This is the barrel of a 60 mm servo motor. It holds the stator and joins the two end covers. Measure z from its front face; +X faces the lead outlet.
- Length between covers: 72.5 mm.
- Steel stator: 55.09 mm across, z = 16.9 to 57.5, entering from the rear; its front winding is 53.4 mm across. It must stay tight 80 K above the room.
- Cover spigots: front 53.97 × 4.5 mm, rear 54.97 × 3.8 mm, each sealed by a 1 mm O-ring.
- M3 screws on a 31.5 mm radius, reaching up to 7 mm in: both ends at 58° and every 90°; rear also at 32° and every 90°.
- M5 heads, 8.5 mm across, pass the corners on a 70 mm circle.
- Outlet seat 30 mm from the axis: M3 at y = ±10, z = 51.8 and 67.2; earth M3 at y = 8.4, z = 59.5; three 2 mm cores enter at z = 67.2.
- 3.82 N·m, 60 W of heat, dust and water jets (IP65); 60,000 a year.

The section can be the same all along, so I extrude it in 6063-T6, which also carries heat well. Boring then needs little stock.

The rear bore is 55 mm and the front bore 54 mm. That lets the front winding through and leaves a 0.5 mm shoulder at z = 16.9 to stop the stator. The 0.09 mm interference strains the wall by 0.09/55 on average, or about 115 MPa. At 80 K over the room about 0.04 mm of it remains.

Each corner is cut back 10 mm with a 5 mm radius, which leaves about 0.4 mm beside the M5 heads. The material left between the recesses holds the M3 threads, 9 mm deep.

A step 0.75 mm deep at each mouth squeezes the O-ring by a quarter and leaves the rest of the spigot its full seat. The cores enter through an 8.6 × 4.4 mm slot, with room for a rubber lining. The outlet's threads run through the wall, so its screws need sealing.

The part in CadQuery (millimetres):

```python
"""Housing. Its front face is z = 0; WINDOW_Z, STACK_Z and POWER's z count from the motor's mounting face, FLANGE_T ahead of it."""

from math import cos, hypot, radians, sin
import cadquery as cq

FRAME = 60
HALF = FRAME / 2
RECESS, RECESS_R, EDGE_R = 10, 5, 1.2          # corner recesses, which clear the mounting screws
LEAD_IN = 0.4
M3 = 3
TIE_R, BODY_ANGLE, CAP_ANGLE = 31.5, 58, 32    # four body screws and four cap screws, each set like a pinwheel
TIE_DEPTH = 9
GLAND_W = 1.3
GLAND_DEPTH = 0.75
FLANGE_T = 6.5
HOUSING_L = 72.5
STATOR_D = 55
FRONT_BORE = 54
WINDOW_Z, WINDOW = 73.7, (8.6, 4.4)            # way of the phase cores
EARTH_Y = 8.4                                  # the earth screw, under the power outlet
POWER = dict(z=66, screws=[(x, y) for x in (-7.7, 7.7) for y in (-10, 10)])
STACK_Z = 23.4


def polar(r, angle):
    return r * cos(radians(angle)), r * sin(radians(angle))


def ring_of(r, count, start=0):
    return [polar(r, start + k * 360 / count) for k in range(count)]


def mouth(d, z, way):
    """From an end face at z into a bore of diameter d: a step, in which that end's shield squeezes its O-ring, and a lead-in."""
    r, floor, lead = d / 2, z + way * GLAND_DEPTH, 0.75 * LEAD_IN
    return [(r + GLAND_W, z), (r + GLAND_W, floor), (r + lead, floor), (r, floor + way * lead)]


BODY_SCREWS, CAP_SCREWS = ring_of(TIE_R, 4, BODY_ANGLE), ring_of(TIE_R, 4, CAP_ANGLE)
FLAT = HALF - RECESS
REAR_MOUTH, FRONT_MOUTH = mouth(STATOR_D, HOUSING_L, -1), mouth(FRONT_BORE, 0, 1)
STATOR_STOP = [(STATOR_D / 2, STACK_Z - FLANGE_T), (FRONT_BORE / 2, STACK_Z - FLANGE_T)]
EARTH_SCREW = (EARTH_Y, POWER["z"] - FLANGE_T)
POWER_SCREWS = [(y, POWER["z"] + x - FLANGE_T) for x, y in POWER["screws"]]  # across and along the housing's flat

body = (
    cq.Workplane("XY")
    .rect(FRAME, 2 * FLAT)
    .extrude(HOUSING_L)
    .union(cq.Workplane("XY").rect(2 * FLAT, FRAME).extrude(HOUSING_L))
    # outer corners, then the recesses' inner corners
    .edges("|Z")
    .filter(lambda e: hypot(e.Center().x, e.Center().y) > HALF)
    .fillet(EDGE_R)
    .edges("|Z")
    .filter(lambda e: hypot(e.Center().x, e.Center().y) < HALF)
    .fillet(RECESS_R)
)

bore = (
    cq.Workplane("XZ")
    .polyline([(0, HOUSING_L), *REAR_MOUTH, *STATOR_STOP, *FRONT_MOUTH[::-1], (0, 0)])
    .close()
    .revolve(360, (0, 0), (0, 1))
)

result = (
    body.cut(bore)
    # body screws, front
    .copyWorkplane(cq.Workplane("XY"))
    .pushPoints(BODY_SCREWS)
    .circle(M3 / 2)
    .cutBlind(TIE_DEPTH)
    # body and cap screws, rear
    .copyWorkplane(cq.Workplane("XY", origin=(0, 0, HOUSING_L)))
    .pushPoints(BODY_SCREWS + CAP_SCREWS)
    .circle(M3 / 2)
    .cutBlind(-TIE_DEPTH)
    # window, power outlet's screws and earth screw
    .copyWorkplane(cq.Workplane("YZ", origin=(HALF, 0, 0)))
    .pushPoints([(0, WINDOW_Z - FLANGE_T)])
    .slot2D(*WINDOW)
    .pushPoints([*POWER_SCREWS, EARTH_SCREW])
    .circle(M3 / 2)
    .cutBlind(-RECESS)
)
```
